Cables climb through the turning axis of a robot and must be held where they reach its rotating deck, so that all twist stays below. Design the piece that holds them down.

- It stands on a cast ridge, 170 mm long and 30 mm wide, from 63 mm on the near side of the robot's middle plane to 107 mm on the far side
- M6 threads in the ridge at -52, +52 and +96 mm
- Lines, side by side: three power cables of 20 mm, three signal cables of 8 mm and one wrapped bundle of 25 mm
- One power and one signal cable leave to the far side, the rest from between the first two threads
- The hanging lines pull with 25 N in all, and twist to and fro below
- Sheaths are soft polyurethane: squeeze each by about 1 mm, without cutting it
- Dusty shed, 0 to 40 °C
- One a robot, 150 a year

Seven lines of different thickness have to be gripped by one piece, each by the same 1 mm. A flat bar would hold only the thickest, so each line gets its own groove, as wide as the line and 1 mm shallower. The cast ridge closes the groove from below.

Acetal is smooth against polyurethane and stiff enough for thin walls. The outline with its grooves is milled from 20 mm sheet, 168 mm long and 38 mm high, which leaves 14 mm above the bundle's groove. A 6 mm cutter passes even the 8 mm grooves; a laser would taper and melt the thin walls at this thickness.

Five lines add up to 81 mm and lie between the first two screws, with walls of 2 to 2.5 mm. The pair for the far side lies between the second and third. Three 6.6 mm holes run down the full height, at least 3.7 mm from any groove. The 20 mm thickness leaves room for 18 mm washers, which spread the screws' pressure on the plastic.

Sharp edges on the grooves could cut the soft sheaths where the squeezed lines enter and leave. A rounding cutter therefore follows every groove on both faces, with a radius of 0.5 mm, which leaves 1 mm of the thinnest walls at the faces.

The part in FreeCAD (millimetres):

```python
"""Deck saddle."""

import FreeCAD as App
import Part
from FreeCAD import Vector
import math

CLEAR = {3: 3.4, 4: 4.5, 5: 5.5, 6: 6.6, 8: 9, 10: 11, 12: 13.5, 16: 17.5, 20: 22, 24: 26}
POWER_D = 20
WRIST_POWER_D = 12
SIGNAL_D = 8
AIR_D = 10
SLEEVE_D = 25
SQUEEZE = 1  # each clamp is at least so much smaller than what lies in it
LINES = {"power 1": POWER_D, "power 2": POWER_D, "power 3": POWER_D, "power 4": WRIST_POWER_D, **{f"encoder {k}": SIGNAL_D for k in range(1, 5)}, "signals": SIGNAL_D, "air": AIR_D, "sleeve": SLEEVE_D}
SADDLE = (76, 28, 20)
DECK_SADDLE_Y = (-62, 106)
DECK_SADDLE_HIGH = 38
DECK_SADDLE_SCREWS = (-52, 52, 96)
ON_DECK = {"power 1": -35, "encoder 1": -19, "power 2": -3, "encoder 2": 13, "sleeve": 32, "power 3": 69, "encoder 3": 85}
GROOVE_ROUND = 0.5  # on the grooves' edges, where the soft sheaths enter and leave
FAR = Vector(0, 1, 0)


def saddle_blank(ends, high, lines):
    """Its feet stand on y = 0; each groove is shallower than its line, and presses that against the casting."""
    edges = []
    last = Vector(ends[0] + 1, 0, 0)

    def line_to(x, y):
        nonlocal last
        end = Vector(x, y, 0)
        edges.append(Part.LineSegment(last, end).toShape())
        last = end

    def arc_to(middle, end):
        nonlocal last
        edges.append(Part.Arc(last, middle, end).toShape())
        last = end

    for name, x in sorted(lines.items(), key=lambda item: item[1]):
        r = LINES[name] / 2
        top = LINES[name] - SQUEEZE
        line_to(x - r, 0)
        line_to(x - r, top - r)
        arc_to(Vector(x, top, 0), Vector(x + r, top - r, 0))
        line_to(x + r, 0)

    near, far = 1 - math.sqrt(0.5), 4 * (1 - math.sqrt(0.5))
    line_to(ends[1] - 1, 0)
    arc_to(Vector(ends[1] - near, near, 0), Vector(ends[1], 1, 0))
    line_to(ends[1], high - 4)
    arc_to(Vector(ends[1] - far, high - far, 0), Vector(ends[1] - 4, high, 0))
    line_to(ends[0] + 4, high)
    arc_to(Vector(ends[0] + far, high - far, 0), Vector(ends[0], high - 4, 0))
    line_to(ends[0], 1)
    arc_to(Vector(ends[0] + near, near, 0), Vector(ends[0] + 1, 0, 0))
    return Part.Face(Part.Wire(edges))


def deck_saddle_blank():
    return saddle_blank(DECK_SADDLE_Y, DECK_SADDLE_HIGH, ON_DECK)


saddle = deck_saddle_blank().extrude(Vector(0, 0, SADDLE[2]))
# The grooves' edges lie inside the outline; those along Z are no part of either face
inside = [
    e for e in saddle.Edges
    if DECK_SADDLE_Y[0] + 1 < e.CenterOfMass.x < DECK_SADDLE_Y[1] - 1
    and 1 < e.CenterOfMass.y < DECK_SADDLE_HIGH - 5
    and e.BoundBox.ZLength < 1
]
saddle = saddle.makeFillet(GROOVE_ROUND, inside)
for x in DECK_SADDLE_SCREWS:
    saddle = saddle.cut(Part.makeCylinder(CLEAR[6] / 2, DECK_SADDLE_HIGH, Vector(x, 0, SADDLE[2] / 2), FAR))

result = saddle
Part.show(result)
```
